When our circuit breaker opens, an oil dashpot stops its main shaft. The dashpot stands in a shelf whose floor is too thin for the blow, so we need a stiffener on that floor to lead the force to the shelf's flanges.

The shelf is a channel of 4 mm mild steel. Its flanges are 64 mm apart inside, with an inner bend radius of 4 mm. The dashpot's M20 x 1.5 body stands upright, 2.9 mm forward of the channel's centre line. Two nuts, 30 mm across flats, clamp it: one under the floor, one on top of your part. A spring passes through a 42 mm hole in the floor, on the channel's centre line and 41 mm along from the dashpot.

The blow comes from below: at worst 43 J over a 12 mm stroke, or 3.6 kN on average, 10,000 times. We build 1,500 breakers a year, one stiffener in each, for dry indoor use.

The force enters near the middle of a 4 mm floor and has to reach the flanges on either side. I lay an 8 mm plate across the floor. Stiffness in bending grows with the cube of thickness, so for the same width it is eight times as stiff as the floor alone.

It is 56 mm long, which is 64 less the two 4 mm bend radii. That is all the flat there is, so its ends and their welds lie right beside the flanges. The width is 38 mm: enough for the nut, 34.6 mm over its corners, and 1 mm short of the spring's hole, whose edge is 41 - 21 = 20 mm from the dashpot's axis.

The 20.5 mm hole leaves 0.25 mm round the thread and sits 2.9 mm off the plate's middle, as the dashpot does. Mild steel S235 welds readily to the shelf, and the flat outline with its 3 mm corners is simply laser-cut.

The model, in build123d:

```python
"""Buffer pad. Leads the dashpot's blow to the flanges of its shelf.

The origin is on the dashpot's axis, at the top of the shelf's floor; x runs along the channel, y forward and z up.
"""

from math import acos, asin, atan2, cos, degrees, dist, radians, sin
from build123d import *

def polar(centre, radius, angle):
    return (centre[0] + radius * cos(radians(angle)), centre[1] + radius * sin(radians(angle)))


def heading(a, b):
    return degrees(atan2(b[1] - a[1], b[0] - a[0]))


def meet(a, ra, b, rb, side):
    """The point ra from a and rb from b, left (1) or right (-1) of the way from a to b."""
    d = dist(a, b)
    return polar(a, ra, heading(a, b) + side * degrees(acos((ra * ra + d * d - rb * rb) / (2 * ra * d))))


O = (0, 0)
M20 = 20
DECK_T = 4
SHELF_YS = (184, 256)
BUFFER_PAD_T = 8
GAP, WIPE = 11, 4
MAIN = (172, 132)
PIVOT = (70, 43)
LEVER_REAR = 70
LEVER_FRONT = 102
POLE_CRANK = 36
POLE_LINK = 65
DRIVE_CRANK = 55
LEVER_TILT = degrees(asin((GAP + WIPE) / 2 / LEVER_REAR))
LEVER_PIN, LEVER_PIN_SHUT = (polar(PIVOT, LEVER_FRONT, a) for a in (LEVER_TILT, -LEVER_TILT))
CRANK_PIN, CRANK_PIN_SHUT = (meet(MAIN, POLE_CRANK, p, POLE_LINK, 1) for p in (LEVER_PIN, LEVER_PIN_SHUT))
MAIN_TURN = heading(MAIN, CRANK_PIN) - heading(MAIN, CRANK_PIN_SHUT)
DRIVE_PIN, DRIVE_PIN_SHUT = (polar(MAIN, DRIVE_CRANK, a) for a in (MAIN_TURN / 2, -MAIN_TURN / 2))
DASHPOT_HOLE = M20 + 0.5
CUT = Mode.SUBTRACT


def holes(d, *places):
    with Locations(*places):
        Circle(d / 2, mode=CUT)


(back, front), width = SHELF_YS, 38
with BuildPart() as part:
    with BuildSketch():
        with Locations((0, (back + front) / 2 - DRIVE_PIN[0])):
            RectangleRounded(width, front - back - 4 * DECK_T, 3)
        holes(DASHPOT_HOLE, O)
    extrude(amount=BUFFER_PAD_T)

result = part.part
```
